- Purpose: join a plastic propeller to its motor on a small aircraft. It stays in the propeller for life and is screwed on and off by hand.
- Motor side: a right-hand M6 × 1 stud, 7 mm long, rising from a flat steel shoulder of 9 mm diameter at z = 0. The propeller must draw up against that shoulder.
- Propeller side: a glass-filled polyamide hub of 16 mm diameter, moulded round this part from z = 4.5 to z = 12. The hub needs at least 1.5 mm of plastic all round.
- Loads: 12 N of lift along the axis and 0.18 N m of torque, anticlockwise at 9,800 rpm.
- Needed: 8,000 a year.

The thread has to survive many changes, which plastic would not, so this is an aluminium nut turned from bar.

It must seat on its face and not at the end of its thread. A tap cuts its first full thread about 2.5 pitches behind its tip, so the hole is tapped to 7 + 2.5 = 9.5 mm. That leaves full thread for the whole stud. The drilling stops at 11 mm, and the last 1 mm closes the top.

At 12 mm diameter the nut leaves the hub 2 mm of plastic. Two flats 10 mm apart carry the torque into the hub. A groove 2 mm wide and 10 mm in diameter, near mid-height of the hub, carries the lift. Between groove and thread 2 mm of metal remains. The flats are still wider than the 9 mm shoulder, so the seat is complete.

CAD program (build123d, mm):

```python
"""Propeller nut RH. Blind M6 nut: right-hand in the anticlockwise propellers, left-hand in the clockwise ones."""

from build123d import *

SIDES = (1, -1)
TAP_LEAD = 2.5  # pitches from a tap's tip to its first full thread
STUD_D = 6
STUD_PITCH = 1
STUD_L = 7
NUT_D, NUT_H, NUT_FLATS, NUT_DRILLED = 12, 12, 10, 11
NUT_TAPPED = STUD_L + TAP_LEAD * STUD_PITCH  # full thread for the whole stud, so that the nut seats on its face
NUT_GROOVE_D, NUT_GROOVE_Z, NUT_GROOVE_W = 10, 6.5, 2  # with the flats, it keys the hub


def outline(points, radius=0):
    """A polygon with rounded corners."""
    area = sum(a[0] * b[1] - b[0] * a[1] for a, b in zip(points, [*points[1:], points[0]]))
    with BuildSketch() as shape:
        Polygon(*(points if area > 0 else points[::-1]), align=None)
        if radius:
            fillet(shape.vertices(), radius)
    return shape.sketch


def turned(points, axis=Axis.Z):
    """A solid of revolution from (radius, height) points."""
    with BuildPart() as solid:
        with BuildSketch(Plane.XZ if axis == Axis.Z else Plane.XY):
            add(outline([p[::-1] for p in points] if axis == Axis.X else points))
        revolve(axis=axis)
    return solid.part


def nut_blank():
    r, groove = NUT_D / 2, NUT_GROOVE_Z + NUT_GROOVE_W
    with BuildPart() as nut:
        add(turned([(0, 0), (r - 0.4, 0), (r, 0.4), (r, NUT_GROOVE_Z), (NUT_GROOVE_D / 2, NUT_GROOVE_Z), (NUT_GROOVE_D / 2, groove), (r, groove), (r, NUT_H), (0, NUT_H)]))
        with Locations(*((0, side * (NUT_FLATS + NUT_D) / 2, 0) for side in SIDES)):
            Box(NUT_D, NUT_D, 2 * NUT_H, mode=Mode.SUBTRACT)
    return nut.part


r, core = STUD_D / 2, (STUD_D - STUD_PITCH) / 2
with BuildPart() as nut:
    add(nut_blank())
    add(turned([(0, 0), (r, 0), (r, NUT_TAPPED), (core, NUT_TAPPED), (core, NUT_DRILLED), (0, NUT_DRILLED)]), mode=Mode.SUBTRACT)

result = nut.part
```
